A gear motor drives two conveyor rollers through one elastic ribbed belt each. This part sits on the motor's shaft and drives both belts.

- Shaft: 10 mm diameter, standing 28 mm out of the motor's face, with a flat 4.5 mm from its axis.
- Belts: three ribs each, PJ profile, 2.34 mm pitch. Their centres run 14.8 and 24.2 mm from the motor's face.
- The rollers' own belt grooves are 34 mm across the ribs, and the rollers must turn at motor speed.
- A cover stands 32 mm from the motor's face.
- Torque is 4 N m rated and 8 N m peak, in both directions, at 100 rpm.
- Clean indoor air. 150 a year.

Equal speed means equal diameter, so the ribs are 34 mm across. The belt centres are 9.4 mm apart, which is four pitches. One run of seven grooves therefore serves both belts and leaves a free groove between them.

I turn it from 6061 bar in one chucking: bore, grooves and hub. At rated torque each belt pulls about 4 / 0.017 / 2 = 118 N, which is light work for aluminium. In clean indoor air it can stay bare.

A 22 mm hub faces the motor with 1 mm to spare and holds an M4 set screw, 5 mm from the motor's face, on the shaft's flat. The other end stops 2 mm short of the cover.

The set screw can't carry the torque alone. It bears on the flat, 4.5 mm from the axis, where 8 N m is 1.8 kN. An M4 set screw holds only about 1.7 kN before it slips, and reversals ask for a good reserve, so on the screw alone the pulley would work loose. I therefore finish the bore to 10 H7 and have the pulley bonded to the shaft with retaining compound; the screw keeps it in place while the compound cures. At a cautious 5 N/mm² on 720 mm² of round shaft, the bond holds 18 N m, over twice the peak. To free it again takes heat that could harm the motor, so pulley and motor are replaced as one. The bonded joint still needs a test with repeated reversals.

CAD program (build123d, mm):

```python
"""Motor pulley. z = 0 is the cover's face, 32 mm from the motor's face; z runs toward the motor."""

from build123d import *

X = Vector(1, 0, 0)
Z = Vector(0, 0, 1)
HEAD_L = 23
RIB_D, RIB_PITCH, RIB_DEEP, RIB_TOP, RIB_FLOOR, RIBS, RIB_FIRST = 34, 2.34, 1.9, 2, 0.6, 7, 5.5  # ISO 9982 PJ


def at(point, way=Z, x=None):
    """A place whose z axis points the given way."""
    return Location(Plane(origin=tuple(point), x_dir=x, z_dir=way))


def holes(places, d, depth):
    with Locations(*places):
        Hole(d / 2, depth)


def turned(*corners):
    """A solid of revolution about z through corners (diameter, z) or (diameter, z, chamfer)."""
    with BuildPart() as body:
        with BuildSketch(Plane.XZ) as half:
            Polygon(*[(c[0] / 2, c[1]) for c in corners], align=None)
            for c in corners:
                if len(c) > 2:
                    chamfer(half.vertices().sort_by_distance((c[0] / 2, c[1], 0))[0], c[2])
        revolve(axis=Axis.Z)
    return body.part


def rib_grooves():
    """The corners of the vee grooves of a ribbed pulley, from low z to high."""
    floor = RIB_D - 2 * RIB_DEEP
    return [(d, RIB_FIRST + k * RIB_PITCH + u / 2) for k in range(RIBS) for d, u in ((RIB_D, -RIB_TOP), (floor, -RIB_FLOOR), (floor, RIB_FLOOR), (RIB_D, RIB_TOP))]


PULLEY_HUB, PULLEY_BORE = HEAD_L + 8, 10  # the bore is 10 H7, bonded to the shaft with retaining compound

with BuildPart() as pulley:
    add(turned((PULLEY_BORE, 2), (RIB_D, 2, 0.5), *rib_grooves(), (RIB_D, HEAD_L, 0.5), (22, HEAD_L), (22, PULLEY_HUB, 0.5), (PULLEY_BORE, PULLEY_HUB, 0.5)))
    holes([at((11, 0, HEAD_L + 4), X)], 4, 11)

result = pulley.part
```
